This ring carries the socket half of a quick-disconnect wrist at the front of an artificial forearm. The socket half is a steel cup, 42 mm across and 17.5 mm long. Its front face is flush with the ring's front, which is the datum. Behind the cup a terminal 16 mm across reaches 4 mm further back, and must stay reachable for soldering.

Outside, a plastic ring with a 48.1 mm bore surrounds it from 2 to 13 mm behind the datum. Behind that is free space inside the forearm. It must carry 883 N pulling the cup forward, and the push when the hand is plugged in. Sweat gets to the front face. We make 300 a year.

The cup must sit at a fixed depth and not pull out. I turn the ring from 6061-T6 tube and anodise it against sweat.

The bore is 42.06 mm, with a chamfer to start the cup. It ends 17.5 mm deep at a lip of 38 mm bore and 1.5 mm thickness. The lip sets the cup flush and takes the push of plugging in, and the terminal stays open behind it. The pull goes through adhesive: 883 N on π × 42 × 17.5 = 2,310 mm² is 0.4 MPa.

The outside is 48 mm, for a thin bond in the plastic ring. A groove 2 mm wide and 0.8 mm deep, 7 mm from the front, lies inside that joint and fills with adhesive, so the adhesive is keyed to this ring as well as stuck. The plastic ring's bore is plain, so there the bond alone takes the pull: 883 N on π × 48.1 × 11 = 1,660 mm² is 0.53 MPa, which an epoxy holds on roughened plastic. The wall is 3 mm, and 2.2 mm under the groove. Everything is reached in one chucking.

The part in CadQuery (millimetres):

```python
"""Lamination ring. Its axis is x; its front face, the datum, lies at x = 12, and x runs backward from there."""

import cadquery as cq

COUPLER_D = 38
COUPLER_CUP_D = 42
ARM_FRONT_X = 12
RING_D = 48
RING_L = 19
RING_GROOVE = (46.4, 19, 21)


def turned(profile):
    """Revolves a profile of (diameter, place along the axis)."""
    return (
        cq.Workplane("XY")
        .polyline([(at, d / 2) for d, at in profile])
        .close()
        .revolve(360, (0, 0, 0), (1, 0, 0))
    )


CUP_END, CUP_SEAT = ARM_FRONT_X + RING_L - 1.5, COUPLER_CUP_D + 0.06
RING_OUTSIDE = [(RING_D - 1, ARM_FRONT_X), (RING_D, ARM_FRONT_X + 0.5), (RING_D, ARM_FRONT_X + RING_L)]
RING_INSIDE = [(CUP_SEAT + 1, ARM_FRONT_X), (CUP_SEAT, ARM_FRONT_X + 0.5), (CUP_SEAT, CUP_END), (COUPLER_D, CUP_END), (COUPLER_D, ARM_FRONT_X + RING_L)]

root, start, end = RING_GROOVE
ring = turned(RING_OUTSIDE + RING_INSIDE[::-1])
groove = turned([(root, start), (RING_D, start), (RING_D, end), (root, end)])  # keys the adhesive to this ring

result = ring.cut(groove)
```
